Where the rod leaves a small air cylinder, one ring must keep the air in and the dust out.

- Rod: 9.96 mm, ground, sliding at up to 0.4 m/s and free to turn.
- Groove in the cap: 15 mm across and 2.7 mm wide, closed on both sides. Its inner side has a 10.4 mm hole. Its outer side has a 12.6 mm opening, 1.2 mm long, which ends at the cap's face. The ring is folded in through that opening and may not stand out of it.
- Pressure from inside, 1 to 10 bar. Drag must stay low, as the cylinder has to start at 1 bar.
- 0 to 60 °C, greased once for life.
- 20,000 a year.

Low drag at 1 bar and a tight seal at 10 bar suggest a U-cup, whose lips the air itself presses outward. Only the lips should touch. They are 9.4 mm inside and 15.6 mm outside when free, 0.3 mm a side beyond a 10 mm rod and the 15 mm groove. The heel is 10.4 mm inside and 14.6 mm outside, so it clears both rod and groove and can't clamp the rod.

The wiper stands 1 mm on the heel, inside the 12.6 mm opening and 0.2 mm below the cap's face. Its edge is also 9.4 mm, so it scrapes the returning rod.

I choose polyurethane: it resists wear from dust and is elastic enough to fold into a closed groove. It is injection moulded. The lips end in small flats where the mould parts, and the gate sits on the outer one, so neither flash nor gate mark lies on a sealing edge.

The part in CadQuery (millimetres):

```python
"""Rod seal. U-cup with its heel on z = 0, clear of rod and groove, and its lips toward -z; the wiper stands on the heel."""

import cadquery as cq

GLAND_D = 15
LIP_D = 12.6
ROD_SEAL_L = 2.5
WIPER_L = 1
LIP_T, LIP_SQUEEZE, LIP_BEVEL, HEEL_PLAY = 0.8, 0.3, 0.3, 0.2
ROD_D = 10


def half_section(*points):
    """A closed (radius, z) outline, ready to revolve about z."""
    return cq.Workplane("XZ").polyline(points).close()


inner, outer, end = ROD_D / 2 - LIP_SQUEEZE, GLAND_D / 2 + LIP_SQUEEZE, -ROD_SEAL_L
middle, relief, heel = (inner + outer) / 2, ROD_D / 2 + HEEL_PLAY, GLAND_D / 2 - HEEL_PLAY
seal = half_section(
    (LIP_D / 2 - HEEL_PLAY, 0), (heel, 0), (heel, end / 2), (outer, end + LIP_BEVEL),
    (outer - LIP_BEVEL / 2, end), (outer - LIP_T, end),
    (middle + LIP_BEVEL, end / 2), (middle - LIP_BEVEL, end / 2), (inner + LIP_T, end),
    (inner + LIP_BEVEL / 2, end), (inner, end + LIP_BEVEL), (relief, end / 2), (relief, 0),
    (inner, WIPER_L), (inner + LIP_T, WIPER_L),
).revolve(360, (0, 0, 0), (0, 1, 0))

result = seal
```
